Two stands on the base of a tow crimper head hold a fixed pin, 15.985 mm across, on which the upper roll's carrier swings; the pin must neither turn nor shift in them. With heights from the base's top face and y measured back from the roll axes, the pin lies at height 141 mm and y 133 mm, the carrier's shim runs 72.5 mm from the head's middle, the pin ends at 102.5 mm, and a frame post begins at y 150 mm. On a line 87.5 mm from the middle the base has 9 mm holes from below at y 102 and 122 mm and 5 mm dowels at y 112 and 140 mm; each stand is pulled up with 1.4 kN and hosed down, and the 80 made a year must be interchangeable.

A plain bore would let the pin creep, so the 16 mm bore is slit from the front, 1.5 mm wide. An M6 screw 14 mm ahead of the pin closes it.

The stand is 30 mm thick and fills the space between shim and pin end. Its back stops at y 149 mm, 1 mm before the post, which leaves 8 mm behind the bore. If that wall took the whole pull alone, it would see 1400 x 12/320 + 1400/240 = 58 N/mm², which is little for C45.

Both foot screws stand ahead of the pin, so the pull tips the stand about its front edge. The foot therefore reaches forward to y 90 mm, while the top needs to start only at 111 mm. One dowel hole is a slot, 1 mm longer than wide and pointing at the other hole. It takes up errors of spacing, so any stand fits any base.

I mill it from C45 and nickel plate it against the wet.

The model, in CadQuery:

```python
"""Pivot stand.

x = 0 is the stand's own middle, 87.5 mm from the head's; y = 0 lies at the roll axes and z = 0 on the base's top face.
LOWER_Z (that top face) and PIVOT_Z (the pin) are heights above the base's underside.
"""

import cadquery as cq

PITCH = {3: 0.5, 4: 0.7, 5: 0.8, 6: 1, 8: 1.25, 10: 1.5, 12: 1.75}  # ISO 261 coarse
CORE = {3: 2.5, 4: 3.3, 5: 4.2, 6: 5, 8: 6.8, 10: 8.5, 12: 10.2}
CLEAR = {4: 4.5, 5: 5.5, 6: 6.6, 8: 9, 10: 11}  # ISO 273 medium
SINK_D = {4: 8, 5: 9, 6: 11, 8: 14.5, 10: 17.5}
SINK = {4: 4.5, 5: 5.5, 6: 6.5, 8: 8.5, 10: 11}
POINT = 0.3  # a drill's point, in diameters
SLIP = 0.02
DOWEL_D = 5
DOWEL_SLOT = 1  # of two blind dowel holes one is a slot, this much longer than wide
LOWER_Z = 85
PIVOT_Y, PIVOT_Z, PIVOT_D = 133, 226, 16
ARM_R = 16
STAND_T, STAND_Y, STAND_SHOULDER = 30, 90, 80
STAND_SCREW_Y = (102, 122)
STAND_DOWEL_Y = (112, 140)
CLAMP_Y, CLAMP_SCREW_Y, CLAMP_SLIT = PIVOT_Y - 22, PIVOT_Y - 14, 1.5  # each stand is slit and clamps the pin


def drill(d, depth):
    """A blind hole with a drill's point, upwards from the origin."""
    return (
        cq.Workplane("XZ")
        .polyline([(0, 0), (d / 2, 0), (d / 2, depth), (0, depth + POINT * d)])
        .close()
        .revolve(360, (0, 0, 0), (0, 1, 0))
    )


def tap(d, depth):
    """Blind threads, drilled three pitches deeper."""
    return drill(CORE[d], depth + 3 * PITCH[d]).union(cq.Workplane("XY").circle(d / 2).extrude(depth))


height, rear, half = PIVOT_Z - LOWER_Z, PIVOT_Y + ARM_R, STAND_T / 2
top = height + ARM_R

stand = (
    cq.Workplane("YZ")
    .polyline([(STAND_Y, 0), (rear, 0), (rear, top), (CLAMP_Y, top), (CLAMP_Y, height - ARM_R),
               (STAND_Y, STAND_SHOULDER)])
    .close()
    .extrude(half, both=True)
)
stand = stand.edges(cq.selectors.NearestToPointSelector((0, rear, top))).fillet(ARM_R)
stand = stand.edges(cq.selectors.NearestToPointSelector((0, CLAMP_Y, height - ARM_R))).fillet(ARM_R)

# The pin's bore and the clamp's slit
stand = stand.cut(cq.Workplane("YZ").center(PIVOT_Y, height).circle(PIVOT_D / 2).extrude(half, both=True))
stand = stand.cut(
    cq.Workplane("XY", origin=(0, (CLAMP_Y + PIVOT_Y) / 2, height)).box(STAND_T, PIVOT_Y - CLAMP_Y, CLAMP_SLIT)
)

# The clamp's screw
stand = stand.cut(tap(6, 13).rotate((0, 0, 0), (1, 0, 0), 180).translate((0, CLAMP_SCREW_Y, height)))
stand = (
    stand.copyWorkplane(cq.Workplane("XY", origin=(0, 0, top)))
    .pushPoints([(0, CLAMP_SCREW_Y)])
    .cboreHole(CLEAR[6], SINK_D[6], SINK[6], depth=ARM_R)
)

# Screws and dowels from below
for y in STAND_SCREW_Y:
    stand = stand.cut(tap(8, 16).translate((0, y, 0)))

# The slot points at the hole, and takes up the error of their distance
slot_y, hole_y = STAND_DOWEL_Y
dowel_depth = 11
stand = stand.cut(drill(DOWEL_D, dowel_depth).translate((0, hole_y, 0)))
stand = stand.cut(
    cq.Workplane("XY")
    .center(0, slot_y)
    .slot2D(DOWEL_SLOT + DOWEL_D + SLIP, DOWEL_D + SLIP, 90)
    .extrude(dowel_depth)
)

result = stand
```
